Design the swinging finger of a robot's gripper, 2,000 a year. It turns on a servo whose horn and idler disc have outer faces 37.4 mm apart along the hinge until the idler disc, which is free to slide outward, meets its leg; each is 19.2 mm wide, with four M3 threads on a 14 mm circle, and the horn has a centre screw with a 5.5 mm head. Measured from the hinge with the two fingers parallel and x along them, the opposite, fixed finger has its gripping face at y = 9 and its tip at x = 68, and the two tips should meet 3.3° past parallel. The finger opens by 135° in all, and has to swing past a hand 35.3 mm wide. On each side of the hand, the screw head nearest the finger's sweep is 3.8 mm wide and stands a further 2 mm out, at y = -10.25 and x = -29 on the horn's side, x = -32.75 on the idler's. Users bolt on their own pads with M3 screws at x = 50.8, 12.7 mm to each side of the middle, and at x = 63.5 on the middle. The servo stalls at 1.96 N m.

Stall torque at the tip gives 1,960/68 = 29 N, a light load that folded 1.5 mm 5052-H32 can carry. The part is a gripping plate with a leg along each edge. The legs are 37.7 mm apart inside, 0.3 mm more than the discs for the scatter of the two bends, and the idler disc slides out to its leg. They clear the 35.3 mm hand by 1.2 mm on each side as the finger swings, but not the screw heads that stand 2 mm out from it: the finger has to stop before them. At full opening, 131.7° from parallel, the nearest head's centre is 14.8 mm below the finger's x axis and the leg's lower edge 12.5 mm, which leaves 14.8 - 12.5 - 1.9 = 0.4 mm. The servo's limit must not be set any further open.

The plate's gripping face is at y = 5. Turning 3.3° brings its tip across the remaining 4 mm to the fixed one. From x = 53.5 the plate tapers to a narrow tip and has no leg to stiffen it. Its bending there is 29 × 14.5 = 420 N mm on 26.3 mm of net width, or 420 × 6/(26.3 × 1.5²) = 43 MPa.

Each leg sits on its disc with an 11.5 mm window and four screw notches, and a long opening lightens it. The three pad holes are 3.2 mm; a pierced ring and some small holes lie among them. Every hole is cut flat by laser, so nothing is drilled after folding.

The model, in FreeCAD:

```python
"""Moving jaw."""

import math
import FreeCAD as App
import Part
from FreeCAD import Vector

T = 1.5
BEND_R = T  # every bend's radius is its sheet's thickness, the least that 5052-H32 bears
M3_HOLE = 3.2
CASE_HOLE_Y = 10.25
HORN_FACE = 18.7
HORN_PCD = 14
HORN_WINDOW, LEG_R = 11.5, 10  # a yoke's leg on a horn
FORK_PLAY = 0.3
HORN_FORK = HORN_FACE + FORK_PLAY / 2
JAW_Y, JAW_HEEL, JAW_SHOULDER, JAW_TIP = 3.5, 28.5, 52.5, 68
JAW_HOLES_X, JAW_RING, JAW_OUTER_RING, JAW_NOTCH = 50.8, 7.6, 12.7, (42.7, 15)
SIDES = (1, -1)
ORIGIN, X_DIR, Z_DIR = Vector(0, 0, 0), Vector(1, 0, 0), Vector(0, 0, 1)


def shape(*corners):
    """A polygon of sheet on the x-y plane; a corner is (x, y) or (x, y, radius)."""
    points = [Vector(c[0], c[1], 0) for c in corners]
    ends = []
    arcs = []
    for i, corner in enumerate(corners):
        p = points[i]
        if len(corner) == 2:
            ends.append((p, p))
            arcs.append(None)
            continue
        radius = corner[2]
        before = (points[i - 1] - p).normalize()
        after = (points[(i + 1) % len(points)] - p).normalize()
        angle = before.getAngle(after) / 2
        length = radius / math.tan(angle)
        start, end = p + before * length, p + after * length
        middle = p + (before + after).normalize() * (radius / math.sin(angle) - radius)
        ends.append((start, end))
        arcs.append(Part.Arc(start, middle, end).toShape())
    edges = []
    for i, arc in enumerate(arcs):
        edges.append(Part.LineSegment(ends[i - 1][1], ends[i][0]).toShape())
        if arc:
            edges.append(arc)
    return Part.Face(Part.Wire(edges)).extrude(Vector(0, 0, T))


def both(*corners):
    """Corners on the +y side, followed by their mirror images."""
    return [*corners, *[(c[0], -c[1], *c[2:]) for c in reversed(corners)]]


def holes(d, *centres):
    """Cutters for holes, drilled down through a sheet on the x-y plane."""
    return [Part.makeCylinder(d / 2, T, Vector(x, y, T), Vector(0, 0, -1)) for x, y in centres]


def ring(radius, start, count=4, centre=(0, 0)):
    return [(centre[0] + radius * math.cos(a), centre[1] + radius * math.sin(a)) for a in (math.radians(start + 90 * k) for k in range(count))]


def notched_hole(d, radius, screw_d, width, angles):
    """Cutter for a hole about the origin with screw holes at radius, each open to it through a slot."""
    x = radius - math.sqrt((screw_d / 2) ** 2 - (width / 2) ** 2)
    start, end = Vector(x, -width / 2, 0), Vector(x, width / 2, 0)
    arc = Part.Arc(start, Vector(radius + screw_d / 2, 0, 0), end).toShape()
    lines = Part.makePolygon([end, Vector(0, width / 2, 0), Vector(0, -width / 2, 0), start])
    notch = Part.Face(Part.Wire([arc] + lines.Edges)).extrude(Vector(0, 0, T))
    return Part.makeCylinder(d / 2, T).multiFuse([notch.rotated(ORIGIN, Z_DIR, a) for a in angles])


def horn_holes(start):
    """The window and the four screw notches by which a leg sits on a horn."""
    cutter = notched_hole(HORN_WINDOW, HORN_PCD / 2, M3_HOLE, M3_HOLE, (0, 90, 180, 270))
    return cutter.rotated(ORIGIN, Z_DIR, start)


def make_moving_jaw():
    half, crease = HORN_FORK - BEND_R, JAW_Y - BEND_R
    notch_x, notch_w = JAW_NOTCH

    # Plate, drawn flat and then stood up in the x-z plane
    plate = shape(*both((JAW_TIP, 2.8, 3), (JAW_SHOULDER + 1, half), (JAW_HEEL, half), (JAW_HEEL, 16, 0.5), (JAW_HEEL - 3, 13, 0.5), (JAW_HEEL - 3, notch_w / 2, 0.5), (notch_x, notch_w / 2, 1.5)))
    centre_hole = notched_hole(10, JAW_RING, 3.6, 1.6, (-90, 0, 90))
    cutters = [centre_hole.translated(Vector(JAW_HOLES_X, 0, 0))]
    cutters += holes(M3_HOLE, *ring(JAW_OUTER_RING, -90, 3, (JAW_HOLES_X, 0)), *[(JAW_HEEL + 3.2, k * JAW_OUTER_RING) for k in SIDES])
    cutters += holes(2.5, *[(x, k * CASE_HOLE_Y) for k in SIDES for x in (JAW_HEEL - 2.7, notch_x - 3.5)])
    plate = plate.cut(cutters)
    plate = plate.rotated(ORIGIN, X_DIR, 90).translated(Vector(0, JAW_Y + T, 0))

    # Bend between the plate and the leg on the +z side
    x0, x1 = JAW_HEEL, JAW_SHOULDER + 1
    section = Part.Face(Part.makePolygon([
        Vector(x0, JAW_Y, half),
        Vector(x1, JAW_Y, half),
        Vector(x1, JAW_Y + T, half),
        Vector(x0, JAW_Y + T, half),
        Vector(x0, JAW_Y, half),
    ]))
    bend = section.revolve(Vector(x0, crease, half), X_DIR, 90)

    # Leg, with its round end about the horn's axis
    leg = shape((0, -LEG_R), (13, -LEG_R, 2), (15.5, -12.5, 2), (JAW_SHOULDER - 15, -12.5, 2), (JAW_SHOULDER + 1, crease), (JAW_HEEL - 4.5, crease, 0.5), (JAW_HEEL - 4.5, 4, 1), (JAW_HEEL - 10.5, LEG_R, 2), (0, LEG_R))
    leg_end = Part.makeCylinder(LEG_R, T, ORIGIN, Z_DIR, 180).rotated(ORIGIN, Z_DIR, 90)
    leg = leg.fuse(leg_end).removeSplitter()
    window = shape((16, -1.2, 1.2), (44, -1.2, 1.2), (35, -9.5, 2), (24, -9.5, 2))
    leg = leg.cut([window, horn_holes(45)])
    leg = leg.translated(Vector(0, 0, HORN_FORK))

    flange = leg.fuse(bend)
    return plate.multiFuse([flange, flange.mirror(ORIGIN, Z_DIR)]).removeSplitter()


result = make_moving_jaw()
Part.show(result)
```
